We need the floor of a vending cabinet, 100 a year. Measure x from the middle and y back from the door faces. It lies on a welded frame whose rails run in line with the posts, are as wide as they are, and share one top level. Posts stand at x 473 to 498 on both sides, at y 0 to 25 and y 653 to 703. The shut door reaches back to y 20. Two 25 mm beams under the floor, at x -215 and 295, carry a 50 kg freezer.

In each corner of the frame a 4 mm plate is welded to the rails, flush with their tops, and carries a castor. The castors bolt up through plate and floor with M6 screws on 48 x 48 patterns about x ±390, y 108 and 570. Freezer screws of 4.2 mm pass into the beams at y 590 and 628. Two chute tabs, 0.8 thick, drop in at x -471.6 and -280.4, from y 180 to 200. Cooling air enters between y 568 and 653 and needs 60 cm² of opening. Expect spills and mopping.

The beams carry the freezer and the corner plates take the castors' load, so the floor only closes the cabinet and ties the rails together. A flat 1 mm DC01 sheet does that. It is laser-cut, because all its features are holes and notches, then welded to the frame and powder coated with it.

The sheet is 944 mm wide where it passes between the posts. Between front and rear posts it widens to 971 mm, so that it laps 12.5 mm onto each side rail for welding. It starts at y 21, 1 mm behind the door.

All screw holes are 6.6 mm. That suits the M6 castor screws and lets the 4.2 mm freezer screws pass freely into the beams. The tab slots are 1.2 x 20.4 mm, which leaves 0.2 mm all round. Air comes through 24 slots of 60 x 5 mm, about 70 cm² together, placed between the two beams so that neither covers them.

CAD program (build123d, mm):

```python
"""Floor."""

import math
from build123d import *

Z = Vector(0, 0, 1)
SIDES = (-1, 1)  # left and right, or front and rear
CLEAR = {2: 2.4, 3: 3.4, 4: 4.5, 5: 5.5, 6: 6.6, 8: 9, 2.9: 3.4, 3.5: 4, 4.2: 4.8}  # clearance hole for each screw
PLAY = 0.2  # clearance on each side of a chute tab
TUBE = 25
HALF, DEPTH = 498, 703  # outside of the posts
REAR_POST = 50  # depth of the rear posts
INNER, BACK = HALF - TUBE, DEPTH - REAR_POST
FLOOR_Z = 74
SHEET = 1.0
THIN = 0.8
FLOOR_TOP = FLOOR_Z + SHEET
SPAN_Y = (TUBE + BACK) / 2  # middle of the side rails
CASTOR_PLATE_T = 4
CASTOR_IN = 83
VENT = (60, 5)  # slots
DOOR_T = 20
FREEZER_Y = (30, 568)
FOOT_X = (-215, 295)
RUNNER = (30, 6)
RUNNER_SCREW_Y = (590, 628)
FREEZER_Z = FLOOR_TOP + RUNNER[1]
CHUTE_X = (-472, -280)
CHUTE_TAB = (170, 20)


def facing(at, way, across=None):
    """A place at a point, with its z along way and its x along across."""
    return Plane(at, x_dir=across, z_dir=way).location


def middle(ends):
    return (ends[0] + ends[1]) / 2


def length(ends):
    return ends[1] - ends[0]


def grid(wide, high):
    return [(a * wide / 2, b * high / 2) for a in SIDES for b in SIDES]


CASTOR_PLATES = [Location((x, y, FLOOR_Z - CASTOR_PLATE_T), (0, 0, turn)) for x, y, turn in ((-INNER, TUBE, 0), (INNER, TUBE, 90), (INNER, BACK, 180), (-INNER, BACK, 270))]
CASTOR_HOLES = grid(48, 48)
CASTORS = [Location((plate * Pos(CASTOR_IN, CASTOR_IN)).position, (0, 0, 90 * math.copysign(1, plate.position.Y - SPAN_Y))) for plate in CASTOR_PLATES]
CASTOR_SCREWS = [castor * facing((x, y, -2), -Z) for castor in CASTORS for x, y in CASTOR_HOLES]
RUNNER_SCREWS = [Pos(x, y, FREEZER_Z) for x in FOOT_X for y in RUNNER_SCREW_Y]

ends = (DOOR_T + 1, DEPTH - TUBE / 2)  # it begins behind the lower door
with BuildPart() as floor:
    with BuildSketch():
        with Locations((0, middle(ends))):
            Rectangle(2 * INNER - 2, length(ends))
        with Locations((0, SPAN_Y)):
            Rectangle(2 * HALF - TUBE, BACK - TUBE - 2)
        with Locations(*[(screw.position.X, screw.position.Y) for screw in CASTOR_SCREWS + RUNNER_SCREWS]):
            Circle(CLEAR[6] / 2, mode=Mode.SUBTRACT)
        with Locations(*[(x - side * THIN / 2, CHUTE_TAB[0] + CHUTE_TAB[1]) for side, x in zip(SIDES, CHUTE_X)]):
            Rectangle(THIN + 2 * PLAY, CHUTE_TAB[1] + 2 * PLAY, mode=Mode.SUBTRACT)
        with Locations((middle(FOOT_X), middle((FREEZER_Y[1], BACK)))), GridLocations(VENT[0] + 15, 15, 6, 4):  # cooling air comes in here
            SlotOverall(*VENT, mode=Mode.SUBTRACT)
    extrude(amount=SHEET)

result = floor.part
```
